An inductive switch on a robot's carriage must notice when the carriage overruns its travel. Design the target it looks at, fixed to the side of the steel beam. From the beam's face, the switch's tip is 77 mm out. The switch is M12, needs a steel target at least 12 mm square, and is sure to respond up to 3.2 mm. It must respond from 10 mm past the end of travel. The buffer is touched at 120 mm and fully squeezed at 240 mm, and the switch must stay on until then. A guide block passes 27 mm below the switch's centre line. The beam may be 3 mm out of straight, but its guide seats are milled after welding. There is one target at each end: 300 a year.

The dog stands 75 mm off the beam, which leaves a 2 mm gap to the switch. That is 1.2 mm inside the assured range and still clear of contact.

A beam that is 3 mm out would use up the whole gap. The dog is therefore welded on first, and its face is milled in the same set-up as the guide seats.

It is 246 mm long, from 4 mm past the travel to 250 mm. The switch is sure to respond only with its full 12 mm of steel, 6 mm to each side of its centre line. A dog that started 10 mm past the travel would give it that only from 16 mm, which is 6 mm late. With the buffer fully squeezed at 240 mm, the switch needs steel up to 246 mm, and has 4 mm to spare. The dog shouldn't start any earlier: at the end of travel itself, it already covers the outer 2 mm of the switch's face. At 24 mm high it is twice the width the switch needs, so the switch may sit 6 mm off either way. Its lower edge stays 15 mm above the guide block.

Mild steel is what an inductive switch senses best, and it welds to the beam. A plain length of sawn flat bar, 80 x 25 mm, is enough. It stands 80 mm off the beam until its face is milled down to 75 mm, so there is metal to mill even where the beam is 3 mm low. The 1 mm over the drawn height can stay: the guide block still clears it by 14.5 mm.

The part in build123d (millimetres):

```python
"""Limit dog, as milled. Z runs along the travel and Y out from the beam, whose face is at Y = -37.5."""

from collections import defaultdict
from build123d import *

ON_BASE = (Align.CENTER, Align.CENTER, Align.MIN)


def outline(points, radius=0, plane=Plane.XY):
    with BuildSketch(plane) as sketch:
        turn = sum(a[0] * b[1] - b[0] * a[1] for a, b in zip(points, [*points[1:], points[0]]))
        Polygon(*(points if turn > 0 else points[::-1]), align=None)
        if radius:
            fillet(sketch.vertices(), radius)
    return sketch.sketch


def rectangle(x0, x1, y0, y1):
    return [(x0, y0), (x1, y0), (x1, y1), (x0, y1)]


def centred(width, height):
    return rectangle(-width / 2, width / 2, -height / 2, height / 2)


def prism(points, z0, z1, radius=0, plane=Plane.XY, mode=Mode.ADD):
    return extrude(outline(points, radius, plane.offset(z0)), z1 - z0, dir=plane.z_dir, mode=mode)


def drill(holes):
    sizes = defaultdict(list)
    for h in holes:
        mouth = Plane(h.at - h.way, z_dir=h.way)
        sizes[h.d, h.depth + 1 + h.through].append(mouth)
        if h.kind == "tap" and not h.through:
            sizes[h.d - h.pitch, h.depth + 1 + 2 * h.pitch].append(mouth)
    for (d, depth), mouths in sizes.items():
        with Locations(*mouths):
            Cylinder(d / 2, depth, align=ON_BASE, mode=Mode.SUBTRACT)


DOG = (24, 75, 246)
points = centred(*DOG[:2])
thickness = DOG[2]
radius = 0
holes = ()

with BuildPart() as part:
    prism(points, 0, thickness, radius)
    drill(holes)

result = part.part
```
